An electric cylinder's end caps must be bolted to its barrel at the very spots where the customer's bracket, or the belt housing, is screwed on. One fastener has to do both jobs. There are eight in a cylinder, so 12,000 a year.

- **Into the barrel:** M6 in aluminium, tapped 17 deep.
- **In the cap:** a 10.5 hole, 20 deep from the outer face, with a 6.6 hole through its floor. The floor is 3 thick at the front cap and 6.5 at the rear. Nothing may stand above the outer face.
- **From outside:** an M6 screw enters along the same axis; it must be able to go 16 deep from the cap's face.
- **Load:** both threads are tightened to 5 N m. Thrust adds only 75 N a bolt.

It is driven from the outer face. Dry indoor air.

At 12,000 a year cold heading pays: it forms shank, head and hexagon socket in one go. The outer thread is rolled, the inner one drilled and tapped, then the bolt is hardened to class 8.8 and zinc plated. The shape has no undercut.

The 18 mm shank puts 15 mm of thread into the barrel at the front and 11.5 at the rear. The head, 9.8 × 19.5, ends 0.5 below the cap's face.

Inside is M6, 16 deep. The 6 mm hexagon takes up the first 3.5 mm, which leaves 12.5 mm of thread; a shallower screw finds nothing to grip.

Tightening gives about 5 / (0.2 × 0.006) = 4.17 kN, or 4,170 / 20.1 = 207 MPa in the shank. Even if both screws' pulls added up, it would see 415 MPa, below the 640 MPa yield of class 8.8.

CAD program (OpenSCAD, mm):

```openscad
// Hollow bolt. z = 0 is the underside of the head, 20 below the cap's outer face; +Z points out of the cap.

$fn = 96;

PITCH = 1;  // M6
EDGE = 0.5;
BOLT_D = 9.8;
BOLT_HEAD = 19.5;
BOLT_SHANK = 18;
BOLT_TAP = 16;
BOLT_HEX = 6;
BOLT_HEX_L = 3.5;
THREAD_D = 6;  // shank and tapped hole

eps = 0.01;

// The headed blank, chamfered at both ends.
module blank() {
    rotate_extrude()
        polygon([
            [0, -BOLT_SHANK],
            [THREAD_D / 2 - EDGE, -BOLT_SHANK],
            [THREAD_D / 2, -BOLT_SHANK + EDGE],
            [THREAD_D / 2, 0],
            [BOLT_D / 2, 0],
            [BOLT_D / 2, BOLT_HEAD - EDGE],
            [BOLT_D / 2 - EDGE, BOLT_HEAD],
            [0, BOLT_HEAD]
        ]);
}

// A hole from the height start up through the top of the head.
module bore(d, start) {
    translate([0, 0, start])
        cylinder(d = d, h = BOLT_HEAD - start + eps);
}

difference() {
    blank();
    bore(THREAD_D, BOLT_HEAD - BOLT_TAP);
    bore(THREAD_D - PITCH, BOLT_HEAD - BOLT_TAP - 1.5);
    // hex socket, sized across its flats
    bore((BOLT_HEX + 0.1) / cos(30), BOLT_HEAD - BOLT_HEX_L, $fn = 6);
}
```
